- Last gear and output shaft of a servo; swings 90° each way, stopped at 95°.
- Heights in mm on its axis, from the top of the gear below.
- Driven by: 8 teeth, module 0.35, 20°, shift 0.3, tips 3.72, axis 6.02 away, from -0.2 to 3.9; 3.25:1.
- Potentiometer shaft from below: 1.4 across, tip at 3.7, flat to 1.1 from 1.5 up. It must turn with the gear without play.
- Bush: bore 4.85 when fitted, from 4.55 to 6.4, flange 7.0; takes pull.
- Cover: wall radius 5.05, roof at 5.35. Two stop ribs hang to 3.9, from radius 3.6 out, their stop faces 64.2° each side of the driving pinion.
- Carries a pinion on the class's 20-tooth spline, 4.8 across; shaft end at 10.0. A 2 mm thread-forming screw enters by 3.9.
- 0.13 N m; 14 N sideways at 9.
- 300,000 a year.

Wheel, stop and shaft are one moulding, so no joint between them can slip. At 0.13 N m the teeth carry 130/4.55 = 29 N, which calls for PA6-GF30 and a 3.6 mm face.

The wheel has 26 teeth but never makes a full turn. On the side that never meshes, a lug three teeth wide fills the gaps and rises beside the bush to meet the ribs at 95°.

Above the wheel come a 6.6 collar that bears on the bush's flange, a 4.8 journal, and 3.5 mm of spline moulded 0.01 smaller so that it passes the bush. A 1.7 pilot, 5 deep, takes the screw.

The bore below is 1.41, with a flat that begins as a ramp and turns the potentiometer's shaft into line. A crush rib opposite takes up the play. The bore's floor stops the press on the shaft's tip.

A ring recess 2.2 deep evens out the wall, and the gates sit in dimples under the rim.

The part in build123d (millimetres):

```python
"""Output gear. Last wheel, stop lug, thrust collar, journal and splined shaft in one.

z = 0 is the wheel's underside, 0.1 above the top of the gear below; the driving pinion lies toward +x.
"""

import math
from collections import namedtuple
from build123d import *

WALL = 1.05
INNER_R = 0.3
TOWER_TOP = 27.4
DECK_TOP = 15.9
TIP_CHAMFER = 0.1
LEAD_IN = 0.3
PIN_X = 6.02
TIP_CLEARANCE = 0.2
Stage = namedtuple("Stage", "centres module pinion wheel shifts tips clearance", defaults=[TIP_CLEARANCE])
STAGE_4 = Stage(PIN_X, 0.35, 8, 26, (0.3, -0.17), (3.72, 9.62))
PRESSURE_ANGLE = 20
PINION_ROUND, WHEEL_ROUND = 0.35, 0.55  # the heights of the root fillets, in modules
SNUG = 0.01
PRESS = 0.04
END_PLAY, GAP = 0.1, 0.3  # at each end of a gear; between faces that pass each other
GEAR_1_FACE, GEAR_2_FACE, GEAR_3_FACE, OUTPUT_FACE = 0.9, 1.1, 1.9, 3.6
THRUST_TOP = DECK_TOP + GAP
GEAR_1_Z = THRUST_TOP + END_PLAY
GEAR_2_Z = GEAR_1_Z + GEAR_1_FACE + GAP
GEAR_3_Z = GEAR_2_Z + GEAR_2_FACE + GAP
OUTPUT_Z = GEAR_3_Z + GEAR_3_FACE + GAP
GATES, DIMPLE_D, DIMPLE_FLOOR_D, DIMPLE_H = 3, 1.2, 1.0, 0.3  # gates lie in a ring, and in dimples where their stubs could rub
OUTPUT_GATE_R = 3.2
OUTPUT_GATE_AT = 180
OUTPUT_RECESS = (1.55, 2.85, 2.2)  # inner and outer radius, depth
OUTPUT_COLLAR_D, OUTPUT_PILOT_L, OUTPUT_BORE_L, KEY_RAMP, CRUSH_R = 6.6, 1.4, 3.6, 0.7, 0.2
FLANGE_D = 7.0
FLANGE_T = 0.8
TOWER_ROOF = TOWER_TOP - WALL
BUSH_Z = TOWER_ROOF - FLANGE_T
SHAFT_TIP = 31.0
SPLINE_D, SPLINE_ROOT_D, SPLINE_TEETH = 4.8, 4.4, 20  # the 20-tooth spline of the 9 g servo class
SPLINE_L, SPLINE_CHAMFER, SPLINE_RELIEF = 3.5, 0.3, 0.01
SHAFT_PILOT_D, SHAFT_PILOT_L = 1.7, 5.0
LUG_R = 4.85
LUG_ANGLE = 3 * 360 / STAGE_4.wheel
POT_SHAFT_D = 1.4
POT_FLAT = 1.1
GRIP_EVERY = 5
UP = (Align.CENTER, Align.CENTER, Align.MIN)
DOWN = (Align.CENTER, Align.CENTER, Align.MAX)


def level(z):
    return Plane.XY.offset(z)


def polar(r, angle):
    return (r * math.cos(math.radians(angle)), r * math.sin(math.radians(angle)))


def sector(z, r_in, r_out, middle, width):
    """A piece of a ring about the axis."""
    a, b = middle - width / 2, middle + width / 2
    with BuildSketch(level(z)) as piece:
        with BuildLine():
            ThreePointArc(polar(r_in, a), polar(r_in, middle), polar(r_in, b))
            Line(polar(r_in, b), polar(r_out, b))
            ThreePointArc(polar(r_out, b), polar(r_out, middle), polar(r_out, a))
            Line(polar(r_out, a), polar(r_in, a))
        make_face()
    return piece.sketch


def ring_recess(z, r_in, r_out, depth):
    """The section of a ring-shaped recess with sloping sides, from z to z + depth."""
    slope = abs(depth) * math.tan(math.radians(5))
    with BuildSketch(Plane.XZ) as section:
        with BuildLine():
            Polyline((r_in, z), (r_out, z), (r_out - slope, z + depth), (r_in + slope, z + depth), close=True)
        make_face()
        fillet(section.vertices().filter_by(lambda v: abs(v.Y - z - depth) < 0.01), INNER_R)
    return section.sketch


def bore_section(d, z0, z1, lead_in=LEAD_IN):
    """The half section of a bore from z0 to z1, with a chamfer at its mouth z0."""
    way = math.copysign(lead_in, z1 - z0)
    with BuildSketch(Plane.XZ) as section:
        with BuildLine():
            Polyline((0, z0), (d / 2 + lead_in, z0), (d / 2, z0 + way), (d / 2, z1), (0, z1), close=True)
        make_face()
    return section.sketch


def bore(d, z0, z1, x=0.0, y=0.0, lead_in=LEAD_IN):
    """A chamfered bore at x, y, as a solid to subtract."""
    with BuildPart() as tool:
        revolve(bore_section(d, z0, z1, lead_in), Axis.Z)
    return tool.part.moved(Pos(x, y))


def dimples(radius, start=0):
    """The ring of gate dimples in a gear's underside, as solids to subtract."""
    with BuildPart() as tool:
        with PolarLocations(radius, GATES, start):
            Cone(DIMPLE_D / 2, DIMPLE_FLOOR_D / 2, DIMPLE_H, align=UP)
    return tool.part


def end_chamfer(d, top, size=LEAD_IN):
    """The section that, revolved, chamfers the ends of teeth or serrations."""
    with BuildSketch(Plane.XZ) as section:
        Polygon((d / 2 - size, top), (d / 2 + size, top - 2 * size), (d / 2 + size, top), align=None)
    return section.sketch


def spur_outline(z, module, teeth, shift, tip_d, root_d, root_round=PINION_ROUND, gap_on_x=False):
    """Involute teeth with round roots. A tooth, or else a gap, lies on +x."""
    alpha = math.radians(PRESSURE_ANGLE)
    base_r, tip_r, root_r = module * teeth / 2 * math.cos(alpha), tip_d / 2, root_d / 2
    involute = lambda a: math.tan(a) - a
    thickness = math.pi / 2 + 2 * shift * math.tan(alpha)
    half = lambda r: math.degrees(thickness / teeth + involute(alpha) - involute(math.acos(min(base_r / r, 1))))
    foot_r = root_r + root_round * module
    start = max(base_r, foot_r)
    radii = [start + (tip_r - start) * f for f in (0, 0.1, 0.35, 0.65, 1)]
    pitch = 360 / teeth
    edges = []
    for k in range(teeth):
        middle = (k + gap_on_x / 2) * pitch
        for side in (-1, 1):
            edges.append(Edge.make_spline([Vector(polar(r, middle + side * half(r))) for r in radii]))
            if foot_r < base_r:
                edges.append(Edge.make_line(polar(foot_r, middle + side * half(foot_r)), polar(base_r, middle + side * half(foot_r))))
        edges.append(Edge.make_three_point_arc(*(polar(tip_r, middle + side * half(tip_r)) for side in (-1, 0, 1))))
        edges.append(Edge.make_three_point_arc(polar(foot_r, middle + half(foot_r)), polar(root_r, middle + pitch / 2), polar(foot_r, middle + pitch - half(foot_r))))
    with BuildSketch(level(z)) as outline:
        make_face(edges)
    return outline.sketch


def wheel_outline(z, stage, gap_on_x=False):
    root_d = 2 * (stage.centres - stage.clearance * stage.module) - stage.tips[0]
    return spur_outline(z, stage.module, stage.wheel, stage.shifts[1], stage.tips[1], root_d, WHEEL_ROUND, gap_on_x)


def serrations(z, teeth, root_d, tip_d, grip=0.0):
    """With grip, every few grooves are so much smaller in diameter."""
    groove = ((tip_d, 0.12), (root_d, 0.4), (root_d, 0.6), (tip_d, 0.88))
    with BuildSketch(level(z)) as outline:
        Polygon(*(polar((d if k % GRIP_EVERY else d - grip) / 2, (k + f) * 360 / teeth) for k in range(teeth) for d, f in groove), align=None)
    return outline.sketch


def spline_outline(z, play=0.0, grip=0.0):
    """The serrations of the output shaft, just under the journal's size."""
    return serrations(z, SPLINE_TEETH, SPLINE_ROOT_D - SPLINE_RELIEF + play, SPLINE_D - SPLINE_RELIEF + play, grip)


collar_top, lug_top, tip = BUSH_Z - END_PLAY - OUTPUT_Z, TOWER_ROOF - 2 * END_PLAY - OUTPUT_Z, SHAFT_TIP - OUTPUT_Z
with BuildPart() as gear:
    extrude(wheel_outline(0, STAGE_4), OUTPUT_FACE, dir=(0, 0, 1))
    # The lug fills the tooth gaps that never come into mesh, and rises beside the bush
    extrude(sector(0, SPLINE_D / 2, LUG_R, 180, LUG_ANGLE), collar_top, dir=(0, 0, 1))
    extrude(sector(0, FLANGE_D / 2 + END_PLAY, LUG_R, 180, LUG_ANGLE), lug_top, dir=(0, 0, 1))
    revolve(ring_recess(0, *OUTPUT_RECESS), Axis.Z, mode=Mode.SUBTRACT)
    add(dimples(OUTPUT_GATE_R, OUTPUT_GATE_AT), mode=Mode.SUBTRACT)
    with Locations((0, 0, OUTPUT_FACE)):
        Cylinder(OUTPUT_COLLAR_D / 2, collar_top - OUTPUT_FACE, align=UP)
    with Locations((0, 0, collar_top)):
        Cylinder(SPLINE_D / 2, tip - SPLINE_L - collar_top, align=UP)
    extrude(spline_outline(tip - SPLINE_L), SPLINE_L)
    revolve(end_chamfer(SPLINE_D, tip, SPLINE_CHAMFER), Axis.Z, mode=Mode.SUBTRACT)
    # Pilot for the pinion's screw
    add(bore(SHAFT_PILOT_D, tip, tip - SHAFT_PILOT_L), mode=Mode.SUBTRACT)
    # The keyed bore's floor stops the press on the tip of the potentiometer's shaft; a crush rib holds the two flats together
    add(bore(POT_SHAFT_D + SNUG, 0, OUTPUT_BORE_L), mode=Mode.SUBTRACT)
    wall, flat = POT_SHAFT_D / 2 + TIP_CHAMFER, POT_FLAT - POT_SHAFT_D / 2
    with BuildSketch(Plane.XZ):  # the key begins with a ramp, which turns the shaft into line
        Polygon((wall, OUTPUT_PILOT_L), (wall, OUTPUT_BORE_L), (flat, OUTPUT_BORE_L), (flat, OUTPUT_PILOT_L + KEY_RAMP), align=None)
    extrude(amount=wall, both=True)
    with Locations((PRESS - POT_SHAFT_D / 2 - CRUSH_R, 0, OUTPUT_BORE_L)):
        Cylinder(CRUSH_R, OUTPUT_BORE_L - OUTPUT_PILOT_L - KEY_RAMP, align=DOWN)

result = gear.part
```
